The fixed lowest tube of a robot's telescopic camera mast stands on a foot with a spigot 53.8 mm square, its corners rounded to 3 mm, and 20 mm high; the foot's face round the spigot, on which the tube stands, is the datum. A 50 mm square tube slides inside on plastic shoes, guided by an insert 25 mm deep in the mouth, which an M3 screw secures 368 mm up, and a bracket 24 mm wide reaches it through one wall, sweeping heights from 26 to 292 mm and widening to 36 mm from 30.5 mm off the axis; on that side a strut passes 36.5 mm from the axis, and a lifting rope with 80 N is anchored about 367 mm up. Allow 80 N sideways at 1.15 m for jolts, in all weather; 40 a year.

A stock 60 x 60 x 3 mm tube suits both neighbours: its 54 mm inside fits the spigot, and leaves 2 mm round the sliding tube for shoes. Outside it stays 6.5 mm clear of the strut and 0.5 mm clear of the bracket's wide part. Stock tube can be a few tenths off, though, and the spigot leaves only 0.2 mm in all: before a bar is sawn, check that a 53.9 mm square gauge, its corners rounded like the spigot's, passes through it. 6063 is the usual alloy for such extrusions and can be welded to the foot.

The tube is 381 mm long, so the rope's anchor, an M4 thread at 367 mm, still finds wall.

A 25 mm slot lets the bracket pass with 0.5 mm on each side. It starts 22 mm up, 2 mm above the spigot, and ends at 355 mm. The last 26 mm stay closed, because the guide sits there and pushes the walls apart.

At the slot's foot, 80 N × 1.13 m = 90 N m meets a section modulus of about 9,000 mm³: 10 MPa, low even beside a weld. The tube is sawn, slotted by milling with its edges broken, drilled and tapped: M4 for the rope's anchor, and M3 for the guide's screw, 6 mm off the middle of a wall next to the slotted one.

The model, in OpenSCAD:

```openscad
// Outer stage. The bracket at the strut's foot runs in its slot, on the -Y side. Heights are above the floor: the face of the mast's foot, from which the brief counts, lies at z = 518.

$fn = 96;
eps = 0.1;

MAST_FOOT_TOP = 518;
SIZE = 60;
WALL = 3;
LOW = MAST_FOOT_TOP;
TOP = 899;
MAST_CORNER = 4;
MAST_SLOT_W = 25;
SHEAVE_R = 9.5;

GUIDE_SCREW_D = 3;
ROPE_SCREW_D = 4;

module rounded_square(size, corner) {
    offset(r = corner) offset(delta = -corner) square(size, center = true);
}

module mast_tube() {
    translate([0, 0, LOW])
        linear_extrude(TOP - LOW)
            rounded_square(SIZE, MAST_CORNER);
}

module mast_bore() {
    translate([0, 0, LOW - eps])
        linear_extrude(TOP - LOW + 2 * eps)
            rounded_square(SIZE - 2 * WALL, max(MAST_CORNER - WALL, 0));
}

module slot(low, top, corner) {
    rotate([90, 0, 0])
        translate([0, 0, 26])
            linear_extrude(5)
                offset(r = corner) offset(delta = -corner)
                    translate([-MAST_SLOT_W / 2, low])
                        square([MAST_SLOT_W, top - low]);
}

// Threads through the wall.
module tap(d) {
    translate([0, 0, SIZE / 2 - WALL - eps])
        cylinder(d = d, h = WALL + 2 * eps);
}

difference() {
    mast_tube();
    mast_bore();
    slot(LOW + 22, TOP - 26, 3.2);

    // Its tip stands in a hole of the guide.
    translate([0, 6, TOP - 13])
        rotate([90, 0, 90])
            tap(GUIDE_SCREW_D);

    // The eye at the rope's end.
    translate([-SHEAVE_R, 0, TOP - 14])
        rotate([90, 0, 0])
            tap(ROPE_SCREW_D);
}
```
